- Hinge for the armature of a breaker's magnetic release, which swings 8° on a short circuit.
- The armature has two ears, 1.5 mm thick and 20.9 mm apart inside, each with a 2.5 mm hole.
- Between them stand the two legs of a steel yoke, 2 mm thick and 19.4 mm over their outer faces, also with 2.5 mm holes.
- The pin links both legs, but must not lead the magnetic field from one to the other past the armature.
- A bimetal's face lies 2.8 mm from the pin's axis and bends toward it when hot.
- The case walls are 16.5 mm from the middle on each side.
- Worst load: about 120 N in a 20 kA fault, with the steel saturated (1.5 T on 130 mm² of pole face, B²A/2µ0).
- It must stay in place for the breaker's life without service. 60,000 are needed a year.

A steel pin would bridge the yoke's legs and rob the armature of flux, so this one is brass. It is headed from wire, which suits a small stepped pin at 60,000 a year.

The shank is 2.4 mm in 2.5 mm holes, so it turns freely in the yoke. It also leaves 1.6 mm to the cold bimetal.

One end must hold the pin. Under the 3.75 mm head, a knurled neck of 2.54 mm is pressed into the first ear. The neck is 1.5 mm long, as thick as the ear, so the knurl doesn't reach the yoke. The head stops the pin at the right depth. The far end stands 1 mm out of the second ear, so it can't slip out of that hole.

If the pin took the whole 120 N, each end would bend under 60 N × 2.5 mm, from ear to leg. Over a section modulus of 1.36 mm³ that is 110 MPa, which drawn brass wire can bear.

The part in build123d (millimetres):

```python
"""Armature pin. Knurled under its head, where it is pressed into one ear of the armature."""

from build123d import *

ARMATURE_T = 1.5
ARMATURE_Z = 11.2
ARMATURE_HOLE = 2.5
PLAY = 0.1
HEAD_H = 0.8
LOW = (Align.CENTER, Align.CENTER, Align.MIN)


def pin(*steps, z=0):
    """Round steps (diameter, length), one on another from z upward."""
    with BuildPart() as stack:
        for d, length in steps:
            with Locations((0, 0, z)):
                Cylinder(d / 2, length, align=LOW)
            z += length
    return stack.part


result = pin((1.5 * ARMATURE_HOLE, HEAD_H), (ARMATURE_HOLE + 0.04, ARMATURE_T), (ARMATURE_HOLE - PLAY, 2 * ARMATURE_Z + 1),
           z=-ARMATURE_Z - ARMATURE_T / 2 - HEAD_H)
```
